- Task: joins a gearmotor to the housing of a release spindle and keeps the two in line.
- Datum: the gearmotor's front face and shaft axis, with z toward the housing.
- Gearmotor: 36 mm in diameter, with a 22 mm boss 2.5 mm high and four M3 threads 7 mm deep at a radius of 14 mm, at 45°.
- Coupling: 19.05 mm in diameter, turning, begins at z = 5.
- Housing: 60 mm outside, end face at z = 5, with a 36 mm recess 25 mm deep. Four M5 screws pass through it at a radius of 24 mm, at 45°, with their heads on the motor's side.
- Loads: 4 N m peak torque, and 1.2 kN under each M5 head.
- Dry air.
- Six a year.

Alignment decides this part, so the 22.06 mm bore for the motor's boss and the 35.94 mm spigot for the housing are turned in one setting. Each has 0.06 mm of play. The bore also clears the coupling by 1.5 mm all round.

The disc is 5 mm thick, as the housing's position asks, and the spigot adds 2 mm. An M3 x 12 screw through these 7 mm then enters the motor by 5 mm and cannot bottom in the 7 mm thread. Its head sits inside the recess, clear of the coupling.

Each M5 head presses with 1,200 / 33 = 36 MPa, which 6061-T6 aluminium bears easily. The torque puts 4,000 / (4 x 14) = 71 N on each M3 screw. The motor screws have 3.4 mm holes and the housing screws 5.5 mm.

The part in OpenSCAD (millimetres):

```openscad
// Motor plate.

$fn = 96;
eps = 0.01;

function polar(radius, angle) = [radius * cos(angle), radius * sin(angle)];

function circle_of(radius, count, first = 0) =
    [for (k = [0 : count - 1]) polar(radius, first + 360 * k / count)];

LANTERN_D = 60;
LANTERN_SCREWS = circle_of(24, 4, 45);
PILOT_L = 2;        // length of the spigot
PILOT_PLAY = 0.06;  // play of the spigot in the housing and of the motor's boss in the bore
LANTERN_RECESS = [36, 25];
MOTOR_BOSS = 22;
MOTOR_SCREWS = circle_of(14, 4, 45);
MOTOR_PLATE_T = 5;

// A round piece from its half section, (radius, z).
module revolved(profile) {
    rotate_extrude()
        polygon(profile);
}

LANTERN_R = (LANTERN_D - PILOT_PLAY) / 2;
M5_HOLE = 5.5;
M3_HOLE = 3.4;
PLATE_PILOT = (LANTERN_RECESS[0] - PILOT_PLAY) / 2;
PLATE_BORE = (MOTOR_BOSS + PILOT_PLAY) / 2;
PLATE_TOP = MOTOR_PLATE_T + PILOT_L;
MOTOR_PLATE_PROFILE = [
    [PLATE_PILOT - 0.3, PLATE_TOP],
    [PLATE_PILOT, PLATE_TOP - 0.3],
    [PLATE_PILOT, MOTOR_PLATE_T],
    [LANTERN_R, MOTOR_PLATE_T],
    [LANTERN_R, 0],
    [PLATE_BORE + 0.5, 0],
    [PLATE_BORE, 0.5],
    [PLATE_BORE, PLATE_TOP]
];

module screw_holes(screws, size) {
    for (p = screws)
        translate([p[0], p[1], -eps])
            cylinder(d = size, h = PLATE_TOP + 2 * eps);
}

module plate() {
    difference() {
        revolved(MOTOR_PLATE_PROFILE);
        screw_holes(MOTOR_SCREWS, M3_HOLE);
        screw_holes(LANTERN_SCREWS, M5_HOLE);
    }
}

plate();
```
